At the end of a robot's flipper an idler wheel, 36 mm wide on two 20 x 32 x 7 mm ball bearings flush with its faces, with a 22 mm sleeve between their inner rings, runs between two arm plates 48 mm apart with 24 mm end radii. Its axle also has to set the track's tension by moving the wheel 2.5 mm either way along the arm, with hand tools and without shims, and then stay put. Measured from the wheel's middle, the outer plate lies at 27.5 mm and the inner one at -20.5 mm, where a 2.5 mm washer fills the gap to the bearing; both have a 12.6 mm seat, 2.3 mm deep, round an M8 screw. The track is 57 mm wide and covers the axle, so a tool reaches it only through the window in the outer plate, from the pivot's side, where the track's sliders leave a straight bar about 11 degrees of swing either way. The wheel may take 420 N on a stair; 200 axles a year.

An eccentric does the setting without slots or extra pieces. A spigot at each end, 12.5 mm across and 2 mm long, sits 2.5 mm off the axle's centre. Turning the axle in the arms moves the wheel through the full 5 mm.

I turn it from 6061 and anodise it. The journal is 19.99 mm. It ends 0.3 mm short of the inner arm, so that screw clamps washer, bearing rings and sleeve, not the axle's end. A 23.5 mm collar meets only the inner ring.

At the outer arm stands a disc of 42 mm, 8 mm thick, with twenty 3 mm holes for a tommy bar. Its screw clamps the disc to the arm, and friction holds the setting. The holes stand 18 degrees apart, less than the 22 or so that the sliders leave the bar in all, so one is always in reach and the bar turns the axle hole by hole through its travel. With only six, 60 degrees apart, the nearest at mid-travel is 30 degrees off the line to the pivot, where the bar reaches only about 11. The holes are 6 mm deep, and 1.7 mm of metal stays between their bottoms. Even off centre the disc reaches 21 + 2.5 = 23.5 mm, inside the arm's end. The M8 threads, 14 mm deep, keep 3.5 mm of wall on the journal's thin side and 2.25 mm in the spigots. Bending from 420 N stays below 10 MPa.

CAD program (FreeCAD, mm):

```python
"""Tip axle. z = 0 is the middle of the tip wheel; the spigots lie off the axis, toward +x."""

import math
import FreeCAD as App
import Part
from FreeCAD import Vector

SIDES = (-1, 1)  # signs of the axle's inner and outer end; the places in _Y count from the robot's middle
FLIPPER_Y = 253.5
DISC_T = 12
WHEEL_W = 3 * DISC_T
OUTER_ARM_Y = 281
INNER_ARM_Y = 233
TIP_BEARING = (20, 32, 7)  # 6804, sealed and stainless
TIP_COLLAR_D = 23.5
TIP_DRAW = 0.3
TIP_THROW, TIP_SPIGOT_D, TIP_RECESS = 2.5, 12.5, 2  # the tip axle is an eccentric, which sets the belt
TIP_DISC, TOMMY_HOLE, TOMMY_HOLES = (42, 8), (3, 6), 20  # a tommy bar, which has about 22 degrees of swing, turns it by this disc, which the outer screw then clamps to the arm
THREAD_PITCH = {3: 0.5, 4: 0.7, 5: 0.8, 6: 1, 8: 1.25}
TAP_DRILL = {3: 2.5, 4: 3.3, 5: 4.2, 6: 5, 8: 6.8}
PRESS = 0.02  # half of it is the journal's play in the bearings


def polar(radius, angle):
    return radius * math.cos(math.radians(angle)), radius * math.sin(math.radians(angle))


def mouth(point, outward):
    """The place of a hole or screw whose mouth or head looks along outward."""
    return App.Placement(Vector(*point), App.Rotation(Vector(0, 0, 1), Vector(*outward))).toMatrix()


def tapped_hole(d, depth):
    """A blind thread, with the tap drill's hole and point below it."""
    core, bottom = TAP_DRILL[d] / 2, depth + 3 * THREAD_PITCH[d]
    thread = Part.makeCylinder(d / 2, depth, Vector(0, 0, -depth))
    drill = Part.makeCylinder(core, bottom - depth, Vector(0, 0, -bottom))
    point = Part.makeCone(0, core, 0.6 * core, Vector(0, 0, -bottom - 0.6 * core))
    return thread.multiFuse([drill, point])


TIP_AXLE_ENDS = (INNER_ARM_Y + TIP_DRAW - FLIPPER_Y, OUTER_ARM_Y - FLIPPER_Y)
TOMMY_MOUTHS = [(*polar(TIP_DISC[0] / 2, n * 360 / TOMMY_HOLES), TIP_AXLE_ENDS[1] - TIP_DISC[1] / 2) for n in range(TOMMY_HOLES)]

(start, end), collar, d, (disc, thick) = TIP_AXLE_ENDS, WHEEL_W / 2, TIP_BEARING[0] - PRESS / 2, TIP_DISC
ends = [mouth((TIP_THROW, 0, z + s * TIP_RECESS), (0, 0, s)) for z, s in zip(TIP_AXLE_ENDS, SIDES)]

journal = Part.makeCylinder(d / 2, collar - start, Vector(0, 0, start))
journal = journal.makeChamfer(0.2, [e for e in journal.Edges if e.BoundBox.ZMax < start + 0.1])
axle = journal.multiFuse([
    Part.makeCylinder(TIP_COLLAR_D / 2, end - thick - collar, Vector(0, 0, collar)),
    Part.makeCylinder(disc / 2, thick, Vector(0, 0, end - thick)),
])

# the tommy holes' cutters stand 1 mm out of the disc
tommy = Part.makeCylinder(TOMMY_HOLE[0] / 2, TOMMY_HOLE[1] + 1, Vector(0, 0, -TOMMY_HOLE[1]))
axle = axle.cut([tommy.transformed(mouth((x, y, z), (x, y, 0))) for x, y, z in TOMMY_MOUTHS])

spigot = Part.makeCylinder(TIP_SPIGOT_D / 2, TIP_RECESS, Vector(0, 0, -TIP_RECESS))
axle = axle.multiFuse([spigot.transformed(place) for place in ends]).removeSplitter()
thread = tapped_hole(8, 14)
axle = axle.cut([thread.transformed(place) for place in ends])

result = axle.removeSplitter()
Part.show(result)
```
